A 28 kg benchtop instrument stands on four round feet. The front pair adjusts; the rear pair must sit at a fixed height. I need the piece that sets it.

Heights are from the bench. The rear foot's flat top, 52 mm across, is at 22 mm. The underside of the frame's rear bar is at 39 mm. The bar is 15 mm wide, and an M6 stud hangs from its centreline into the foot. The foot is screwed up tight, so your piece is squeezed between the two.

If the machine rocks on two diagonal feet, one of them carries 140 N. Laboratory staff wipe the area with ethanol. We use 600 a year.

The height is fixed: 39 - 22 = 17 mm. What remains is the shape around the stud.

A plain ring turned from aluminium bar does it, with both ends faced square so that the foot tightens flat. The bore is 6.6 mm, the usual clearance for M6, so the stud locates the ring without binding in it. The outside is 20 mm. That spans the 15 mm bar with 2.5 mm over on each side, so the bar bears across its whole width and the foot cannot tilt about a narrow seat.

Strength does not decide anything: the ring's section is 280 mm², so 140 N gives 0.5 MPa, and even 5 kN of pull in the tightened stud gives 18 MPa. Aluminium is chosen because it turns quickly and, once anodised, stands wiping with ethanol without rust.

The part in FreeCAD (millimetres):

```python
"""Foot spacer."""

import FreeCAD as App
import Part
from FreeCAD import Vector

CLEARANCE = {2: 2.4, 3: 3.4, 4: 4.5, 5: 5.5, 6: 6.6}
REAR_BAR_Z = 39
FOOT_H = 20
SOLE_T = 2
FOOT_TOP = SOLE_T + FOOT_H
STEM_D = 6
SPACER_D = 20
bore = CLEARANCE[STEM_D]
outside = SPACER_D
height = REAR_BAR_Z - FOOT_TOP

piece = Part.makeCylinder(outside / 2, height)
piece = piece.cut(Part.makeCylinder(bore / 2, height + 2, Vector(0, 0, -1)))

result = piece
Part.show(result)
```
